We need a straight block that carries a swinging arm at one end and ties frames together along its length. Take the axis of the first hole position as datum.

- A cross axle, 4.7 mm across, turns at 0.
- Pins of 4.8 mm enter from above or below at 8, 32, 40 and 64 mm. Other models use every 8 mm step between, so all nine positions must take a pin or an axle.
- Each pin has a 6.0 mm collar that sinks 0.8 mm into the face. Its 5.3 mm sprung lip must catch 0.8 mm below the far face.
- Neighbouring blocks lie at 8 mm pitch on all sides, and in line the next one's first hole is 8 mm beyond our last.

The arm's gear pulls with up to 14 N along the block, 16 mm below its mid-height, at the first hole. Indoor use, in children's hands. Five go into each robot, 100,000 a year.

Nine positions at 8 mm pitch and 100,000 pieces a year point to an injection-moulded ABS beam. It is 71.4 mm long, 7.4 wide and 7.8 high, which leaves clearance to the neighbours in every lane and layer.

The holes are 4.9 mm at mid-height and open out by 0.6 degrees to both faces, so a pin fits from either side. A recess of 6.2 x 0.8 mm at each end takes a collar or lets a lip spring out.

The arm bends the beam with 14 x 16 = 224 N mm. At a hole only two walls of about 1.2 mm carry this. Over the 6.2 mm between the recesses their section modulus is 15.5 mm3, so the stress is about 14 MPa, which ABS bears easily.

Solid plastic between the holes would sink as it cools. Pockets 3 mm deep from both faces leave a 1.8 mm web there, and their hourglass outline keeps a ring of material round each hole.

The model, in build123d:

```python
"""Beam 9, along x. The origin is the beam's middle, so the first hole, the brief's datum, is at x = -32."""

from functools import cache
from math import radians, tan
from build123d import *

PITCH = 8
BEAM_W, BEAM_H = 7.4, 7.8
HOLE = 4.9
RECESS_D, RECESS_H = 6.2, 0.8
DRAFT = 0.6
SLOPE = tan(radians(DRAFT))
POCKET_W, POCKET_L, POCKET_NECK = 2.8, 5.1, 0.7  # cored out between two holes
POCKET_H = 3


def row(count, pitch):
    """Evenly spaced places about 0."""
    return [(n - (count - 1) / 2) * pitch for n in range(count)]


def turned(*outline):
    """A solid of revolution about z, from (radius, z) corners."""
    with BuildPart() as part:
        with BuildSketch(Plane.XZ):
            with BuildLine():
                Polyline(*outline, close=True)
            make_face()
        revolve(axis=Axis.Z)
    return part.part


@cache
def pin_hole(length=BEAM_H):
    """A pin hole along z, drafted from its middle, with a recess for the collar or lip at each end."""
    end, seat = length / 2, length / 2 - RECESS_H
    half = [(HOLE / 2 + seat * SLOPE, seat), (RECESS_D / 2 - 0.03, seat), (RECESS_D / 2, end), (0, end)]
    return turned(*[(r, -z) for r, z in reversed(half)], (HOLE / 2, 0), *half)


def waist():
    """The hourglass pocket between two holes."""
    with BuildSketch() as sketch:
        Rectangle(POCKET_W, POCKET_L)
        with GridLocations(PITCH, 0, 2, 1):
            Circle((PITCH - POCKET_NECK) / 2, mode=Mode.SUBTRACT)
    return sketch.sketch


holes = 9

with BuildPart() as part:
    with BuildSketch(Plane.XY.offset(BEAM_H / 2)):
        SlotOverall((holes - 1) * PITCH + BEAM_W, BEAM_W)
    extrude(amount=-BEAM_H, taper=DRAFT)
    with Locations(*[(x, 0) for x in row(holes, PITCH)]):
        add(pin_hole(), mode=Mode.SUBTRACT)
    for face in (Plane.XY, Plane.XY.rotated((180, 0, 0))):
        with BuildSketch(face.offset(BEAM_H / 2)):
            with GridLocations(PITCH, 0, holes - 1, 1):
                add(waist())
        extrude(amount=-POCKET_H, taper=DRAFT, mode=Mode.SUBTRACT)

result = part.part
```
